Inside a spring-shut welding clamp, a torsion coil surrounds a much thinner pivot pin. Something has to fill the gap, keep the coil centred and help the pin through at assembly.

- Pin: 5.5 mm in diameter, pushed in from one end through holes that may not yet line up.
- Coil: 19 mm inside with the clamp shut, 18.6 mm when it is fully wound; 30.6 mm long.
- The part sits between two ears 32 mm apart and must not bind them.
- The coil can lean on it with up to 280 N near its ends.
- It may turn on the pin, and sees 38° of movement at each opening.
- Dust and damp; no current passes here.
- Quantity: 50,000 a year.

The space to fill is a thick ring, and a solid plastic ring about 6 mm thick would sink and cool slowly. I mould a hub with six radial fins in glass-filled nylon (PA6-GF30). The fins are 2 mm thick and the hub wall about 2.3 mm at mid-length, so the part cools evenly, and each fin takes the coil's push straight into the hub.

Over the fins it measures 17.5 mm, about 1 mm less than the fully wound coil, so it never stops the spring winding. It is 31 mm long, which leaves 1 mm between the ears.

The mould parts across the middle, with 0.6° of draft towards both ends. The bore is 5.8 mm at the middle and widens outwards the same way. A 1 mm funnel at each end catches the pin's tip and draws it into line, whichever way round the part is fitted.

The model, in CadQuery:

```python
"""Arbor. A finned bush, drafted both ways from its middle, with a funnel for the pin at each end."""

from math import radians, tan
import cadquery as cq

ARBOR_D, ARBOR_L, ARBOR_BORE, HUB_D, FUNNEL = 17.5, 31, 5.8, 10.5, 1  # centres the coil on the pin
FINS, FIN_T, DRAFT = 6, 2, 0.6

end, bore = ARBOR_L / 2, ARBOR_BORE / 2
lean = end * tan(radians(DRAFT))


def star(inset):
    fin_l = ARBOR_D / 2 - inset
    return (
        cq.Sketch()
        .circle(HUB_D / 2 - inset)
        .parray(fin_l / 2, 0, 360, FINS)
        .rect(fin_l, FIN_T - 2 * inset)
        .reset()
        .clean()
        .vertices()
        .fillet(FIN_T / 4)
        .reset()
    )


funnel = (
    cq.Workplane("XZ")
    .polyline([(0, 0), (bore, 0), (bore + lean, end - FUNNEL), (bore + lean + FUNNEL, end), (0, end)])
    .close()
    .revolve(360, (0, 0), (0, 1))
)

result = (
    cq.Workplane("XY")
    .placeSketch(star(0), star(lean).moved(cq.Location((0, 0, end))))
    .loft(ruled=True)
    .cut(funnel)
    .mirror("XY", union=True)
)
```
